Needed: 1,000 a year, two per truck, for a small indoor robot forklift.

- It forms one side of an open cab and must look like one, with a view through.
- Datum: the chassis side's top edge, directly above the front axle; x rearward, y up, in mm. The part stands on that edge.
- Floor brackets: M4 screws at (13, 11) and (83, 11).
- Front cross bracket: M4 screw at (-24, 11); its front face is at x = -35.
- Roof brackets: M4 screws at (13, 64) and (83, 64); the roof's underside is at y = 75.
- The rear deck begins at x = 99.
- Screw heads are 8 mm across.
- Loads: the truck may be lifted by its roof, 17 N in all. The mast, leaning back, presses the front bracket with about 18 N, shared by two sides.

The loads are small and lie in the plane of the part, so 2 mm 5052-H32 sheet, laser cut and anodised, is enough without a fold.

The outline runs from x = -35, flush with the front bracket, to 95, which leaves 4 mm to the deck. Its top is at 75, level with the roof's underside. A sloping front edge from (-35, 21) to (7, 75) gives the forklift's profile.

The window is 32 mm high. Its sill at 18.5 leaves room for the lower screw heads, whose edge is at 15. The front pillar narrows to about 10 mm at the window's head, where an 8 mm corner radius spreads the load; the rear post is 30 mm wide.

Holes are 4.5 mm for M4. Three further holes, at (48, 11), (48, 64) and (83, 37.5), take none of the listed screws.

The model, in FreeCAD:

```python
"""Cab side. x along the truck from the front axle, y up from the lower edge."""

import FreeCAD as App
import Part
from FreeCAD import Vector

T = 2
HOLE = 4.5  # M4 clearance
EAR = 11  # from a bracket's back to the holes in its ears
CAB_H = 75
CAB_FRONT, CAB_REAR = -35, 95
CAB_PITCH = 35
CAB_MID = 48
CAB_POSTS = (CAB_MID - CAB_PITCH, CAB_MID + CAB_PITCH)
DASH_SCREW_X = CAB_FRONT + EAR
DASH_H = 21
PILLAR_TOP_X = 7
CAB_CORNER_R = 3
WINDOW_SILL, WINDOW_HEAD = 18.5, 50.5
WINDOW_FRONT, WINDOW_HEAD_FRONT, WINDOW_REAR = -16, 0, 65
WINDOW_R, WINDOW_HEAD_R = 1, 8


def prism(points):
    corners = [Vector(x, y, 0) for x, y in points]
    wire = Part.makePolygon(corners + corners[:1])
    return Part.Face(wire).extrude(Vector(0, 0, T))


def round_corners(solid, points, radius):
    middles = [Vector(x, y, T / 2) for x, y in points]
    edges = [e for e in solid.Edges if any(e.CenterOfMass.distanceToPoint(m) < 1e-4 for m in middles)]
    return solid.makeFillet(radius, edges)


plate = prism([(CAB_FRONT, 0), (CAB_REAR, 0), (CAB_REAR, CAB_H), (PILLAR_TOP_X, CAB_H), (CAB_FRONT, DASH_H)])
plate = round_corners(plate, [(CAB_REAR, CAB_H), (PILLAR_TOP_X, CAB_H)], CAB_CORNER_R)

head = (WINDOW_HEAD_FRONT, WINDOW_HEAD)
others = [(WINDOW_FRONT, WINDOW_SILL), (WINDOW_REAR, WINDOW_SILL), (WINDOW_REAR, WINDOW_HEAD)]
window = prism(others + [head])
window = round_corners(window, others, WINDOW_R)
window = round_corners(window, [head], WINDOW_HEAD_R)

holes = [(x, y) for x in (CAB_POSTS[0], CAB_MID, CAB_POSTS[1]) for y in (EAR, CAB_H - EAR)]
holes += [(CAB_POSTS[1], CAB_H / 2), (DASH_SCREW_X, EAR)]

result = plate.cut([window] + [Part.makeCylinder(HOLE / 2, T, Vector(x, y, 0)) for x, y in holes])
Part.show(result)
```
